- The grip by which one or two people steer and turn a crane-hung glass lifter.
- Datum: hub centre; x right, y up, depth measured from the glass.
- It is carried by four 63.5 mm square steel arms with front faces at depth 115.5. Their centre lines start at x ±215.5, y ±233 and run outward and away from the hub's level at 21°, for 340 mm.
- It must clear a housing (x ±350, y ±275), a charger reaching down to y -307, and a valve catch reaching x 449 at y -14.
- As the lifter turns, the grip passes a bar whose back is at depth 166.5. Fingers need 25 mm there.
- Load: 100 N in turning; a shove of 500 N anywhere.
- Outdoors, gloved hands. 200 a year.

The bar and the fingers leave 26 mm in front of the arms, so I lay a 25.4 mm tube straight on them. Its front is at 140.9, and 25.6 mm stay free. Mild steel bends easily and welds to the arms.

The hoop runs down both sides at x ±474, 12 mm clear of the catch, and across the bottom at y -472. It stays open at the top. Its upper ends lie on the upper arms, and it crosses the lower ones near x ±371, y -293.

The worst shove is at the middle of the bottom run, 412 mm from either lower weld. Even if each half were a free cantilever, 250 N x 412 mm = 103 N m on a 2.6 mm wall gives 107 MPa, against a yield of 235. All six bends lie in one plane with one 55 mm radius, so one bending tool makes them.

The model, in CadQuery:

```python
"""Guide handle. The origin is on the hub's axis; z = 0 is the plane of the tube's centre line, at depth 128.2 from the glass."""

import cadquery as cq

HANDLE_D, HANDLE_WALL, HANDLE_BEND = 25.4, 2.6, 55
HANDLE_HALF = [(360, 314), (474, 210), (474, -208), (154, -472)]
HANDLE_PATH = HANDLE_HALF + [(-x, y) for x, y in reversed(HANDLE_HALF)]

path = cq.Wire.makePolygon([cq.Vector(x, y, 0) for x, y in HANDLE_PATH]).fillet(HANDLE_BEND)

start, second = cq.Vector(*HANDLE_PATH[0], 0), cq.Vector(*HANDLE_PATH[1], 0)

handle = (
    cq.Workplane(cq.Plane(origin=start, xDir=(0, 0, 1), normal=second - start))
    .circle(HANDLE_D / 2)
    .circle(HANDLE_D / 2 - HANDLE_WALL)
    .sweep(path)
)

result = handle
```
